The main member of a crawler's track frame joins the bottom rollers, idler and drive to the machine. Datum: the idler's axle.

- Load: 47 kN a side, which may bear midway between two cross members. These are 250 mm wide, centred 616 and 2011 mm behind the axle, and welded to the inner side from 16 to 116 mm above it.
- The idler's blocks, 250 mm over both, slide just ahead of this piece with 2 mm of play each side, between plates that continue its inner faces. The idler's recoil spring lies inside.
- Two 40 mm square rails, with tops 66 mm below the axle, are welded inside the lower edges.
- A carrier roller's foot sits 144 mm above the axle, centred 1198 mm behind it, on four M10 screws at 80 x 170 mm.
- A 19 mm grease valve, 320 mm behind the axle at its height, must be reached from outside.
- Length available: from 192 to 2154 mm behind the axle.
- Sand and mud. 80 a year, fitting either side.

An inverted channel gives the carrier roller a flat top, the idler's spring a sheltered room and the rails an open underside. It is cut from 8 mm S355 and folded twice at 20 mm inner radius, so there is no long weld along the corners.

The blocks and their play fix 254 mm inside, hence 270 outside. The walls reach 71 mm below the axle, overlapping the rails by 5 mm for welding. Overall height is 215 mm.

With 47 kN midway between cross members, the moment is 47 × 1.395 / 4 = 16.4 kN m. The channel's section modulus at its lower edge is about 182 cm³, which gives 90 MPa before the rails help.

The beam is 1910 mm long and ends 8 mm short of the room's rear limit. Each wall has a 70 x 50 mm window at the grease valve, longer along the beam because the valve moves with the idler. With windows in both walls, one piece serves both sides.

The part in CadQuery (millimetres):

```python
"""Track beam. x points up from the walls' lower edges, y to the rear from mid-length, z across from one wall's outer face.
The idler's axle lies at x = 71, y = -1191. The constants count along the machine and up from the ground; only GREASE_AT counts from the axle."""

import math
import cadquery as cq

CLEAR = {3: 3.4, 4: 4.5, 5: 5.5, 6: 6.6, 8: 9, 10: 11, 12: 13.5, 16: 17.5, 20: 22}

TRACK_PITCH = 135
SHOES = 46
SPROCKET_TEETH = 21
SHOE_T = 8
GROUSER = 17
LINK_OUT = 27
LINK_ANGLE = 2 * 360 / SPROCKET_TEETH  # a link spans the chord over two teeth
CHAIN_R = TRACK_PITCH / 2 / math.sin(math.radians(LINK_ANGLE / 2))
AXLE_Z = CHAIN_R + LINK_OUT + SHOE_T + GROUSER
SPROCKET_X = 690
WHEELBASE = (SHOES / 2 - 180 / LINK_ANGLE) * TRACK_PITCH
IDLER_X = SPROCKET_X - WHEELBASE
TOP_ROLLER_X = SPROCKET_X - WHEELBASE / 2
TOP_ROLLER_BOLTS = (80, 170)
BEAM_FROM = -1470
BEAM_TO = 440
BEAM_EDGE = 210
BEAM_TOP = 425
BEAM_W = 270
BEAM_T = 8
BEAM_R = 20
GREASE_AT, GREASE_WINDOW = 320, (50, 70)  # the tensioner's valve behind the idler's axle, and the way to it

length = BEAM_TO - BEAM_FROM
height = BEAM_TOP - BEAM_EDGE
mid_length = (BEAM_FROM + BEAM_TO) / 2

# the folded channel, open towards the ground
inside = (
    cq.Workplane("XY", origin=(0, 0, BEAM_T))
    .box(height - BEAM_T, length, BEAM_W - 2 * BEAM_T, centered=(False, True, False))
    .edges(">X and |Y")
    .fillet(BEAM_R)
)
beam = (
    cq.Workplane("XY")
    .box(height, length, BEAM_W, centered=(False, True, False))
    .edges(">X and |Y")
    .fillet(BEAM_R + BEAM_T)
    .cut(inside)
)

# the top roller's bolt holes
middle = TOP_ROLLER_X - mid_length
bolts = (
    cq.Workplane("YZ", origin=(height, middle, BEAM_W / 2))
    .rarray(*TOP_ROLLER_BOLTS, 2, 2)
    .circle(CLEAR[10] / 2)
    .extrude(-BEAM_T)
)

# the grease windows, through both walls
windows = (
    cq.Workplane("XY", origin=(AXLE_Z - BEAM_EDGE, IDLER_X + GREASE_AT - mid_length, 0))
    .box(*GREASE_WINDOW, BEAM_W, centered=(True, True, False))
    .edges("|Z")
    .fillet(20)
)

result = beam.cut(bolts).cut(windows)
```
